Two of the four rotors on a 40 g indoor quadcopter turn anticlockwise, seen from above. This is their propeller, driven directly by a small motor.

1. Thrust: 0.18 N upward at 31,000 rpm, for no more than about 0.75 mN m.
2. Shaft: plain steel, 0.8 mm in diameter, standing 5 mm out of the motor's 7 mm wide face. A collar 5 mm across and 0.3 mm high surrounds it.
3. It goes on and comes off by hand, and must hold against 1.2 mN m and its own thrust.
4. Neighbouring rotor axes are 77.8 mm away. The swept circle may be up to 55 mm.
5. It will hit furniture and floors, and should bend before it breaks.
6. Quantity: 10,000 a year.

Thin blades that must survive knocks suggest nylon. I injection mould PA6, which flows into 0.3 mm edges and bends in a strike.

The diameter is 45 mm and the nominal pitch 28 mm; eased toward the hub, it is 26.2 mm at 16 mm radius. At 31,000 rpm that advances 13.5 m/s, about twice the air speed through the disc at that thrust, so the blades meet the air at a working angle. Thrust and torque remain to be tested. Seen from above, the blade widens to 7.5 mm at 16 mm radius and narrows to the tip. Near the hub the twist eases off; at full pitch the root's leading edge would rise above the hub.

Each blade weighs about 0.1 g and pulls with some 13 N at speed, only about 4 MPa at its root.

A stem below the hub lengthens the grip on the shaft. The bore is 0.9 mm with three flat lands on a 0.7 mm circle. They crush onto the shaft, and the corners between them take the displaced nylon. The bore is blind, so the shaft's end sets the height, 0.6 mm clear of the collar.

CAD program (CadQuery, mm):

```python
"""Propeller CCW. The blade plane is z = 0, 4 mm above the motor's face; CAN_UP and PROP_UP are the heights of that face and that plane above the craft's frame board."""

import math
import cadquery as cq

CAN_UP = 11
SHAFT_D, SHAFT_OUT = 0.8, 5
PROP_D, PROP_PITCH, PROP_UP = 45, 28, 15
HUB_D, HUB_TOP, HUB_BELOW, HUB_CROWN_R = 4, 2, 1.3, 0.8
STEM_D, STEM_END_D, STEM_BELOW = 3.2, 3, 3.1
PROP_BORE, PROP_GRIP, PROP_LEAD_IN = 0.9, SHAFT_D - 0.1, 0.3  # three lands crush on the shaft, and the corners between take what they shed
BLADE_EDGE, BLADE_CREST = 0.3, 0.4  # edge thickness; the thickest line's share of the chord
BLADE_EASE_R = 6  # eases the twist toward the hub; at this radius the slope is 0.71 of full pitch's
BLADE = [  # radius, leading edge, trailing edge, thickness
    (1, 1.5, -1.5, 1), (3.5, 2.1, -2.4, 1.1), (6, 2.6, -3.1, 1.1), (8.5, 3, -3.5, 1.1), (11, 3.3, -3.8, 1), (13.5, 3.5, -3.9, 1),
    (16, 3.6, -3.9, 0.9), (18.3, 3.4, -3.7, 0.9), (20.2, 2.9, -3.1, 0.8), (21.5, 2.1, -2.2, 0.7), (22.2, 1.3, -1.3, 0.5), (PROP_D / 2, 0.5, -0.5, 0.4)]


def blade_slope(r):
    """Rise over run of the blade's flat underside: one pitch a turn, eased toward the hub."""
    return PROP_PITCH / (2 * math.pi * math.hypot(r, BLADE_EASE_R))


def blade_section(r, lead, trail, thick):
    """A flat-bottomed aerofoil whose leading edge, toward +y, stands high."""
    def point(y, up):
        return (y, blade_slope(r) * y - BLADE_EDGE / 2 + up)
    return (
        cq.Workplane("YZ", origin=(r, 0, 0))
        .polyline([point(trail, BLADE_EDGE), point(trail, 0), point(lead, 0), point(lead, BLADE_EDGE)])
        .spline([point(lead, BLADE_EDGE), point(lead - BLADE_CREST * (lead - trail), thick), point(trail, BLADE_EDGE)])
        .wire()
        .val()
    )


sections = [blade_section(*row) for row in BLADE]
seat = CAN_UP + SHAFT_OUT - PROP_UP

blade = cq.Workplane(obj=cq.Solid.makeLoft(sections))
hub = (
    cq.Workplane("XZ")
    .moveTo(0, -STEM_BELOW)
    .lineTo(STEM_END_D / 2, -STEM_BELOW)
    .lineTo(STEM_D / 2, -HUB_BELOW - (HUB_D - STEM_D) / 2)
    .lineTo(HUB_D / 2, -HUB_BELOW)
    .lineTo(HUB_D / 2, HUB_TOP - HUB_CROWN_R)
    .tangentArcPoint((HUB_D / 2 - HUB_CROWN_R, HUB_TOP), relative=False)
    .lineTo(0, HUB_TOP)
    .close()
    .revolve(360, (0, 0, 0), (0, 1, 0))
)

stem_end = cq.Workplane("XY", origin=(0, 0, -STEM_BELOW))
grip = stem_end.polygon(3, PROP_GRIP / math.cos(math.pi / 3)).extrude(STEM_BELOW + seat)
bore = stem_end.circle(PROP_BORE / 2).extrude(STEM_BELOW + seat).intersect(grip)  # the shaft's end stops on the floor
lead_in = cq.Workplane(obj=cq.Solid.makeCone(
    PROP_BORE / 2 + PROP_LEAD_IN, PROP_BORE / 2 - PROP_LEAD_IN, 2 * PROP_LEAD_IN, pnt=cq.Vector(0, 0, -STEM_BELOW)))

result = (
    hub.union(blade)
    .union(blade.rotate((0, 0, 0), (0, 0, 1), 180))
    .cut(bore)
    .cut(lead_in)
)
```
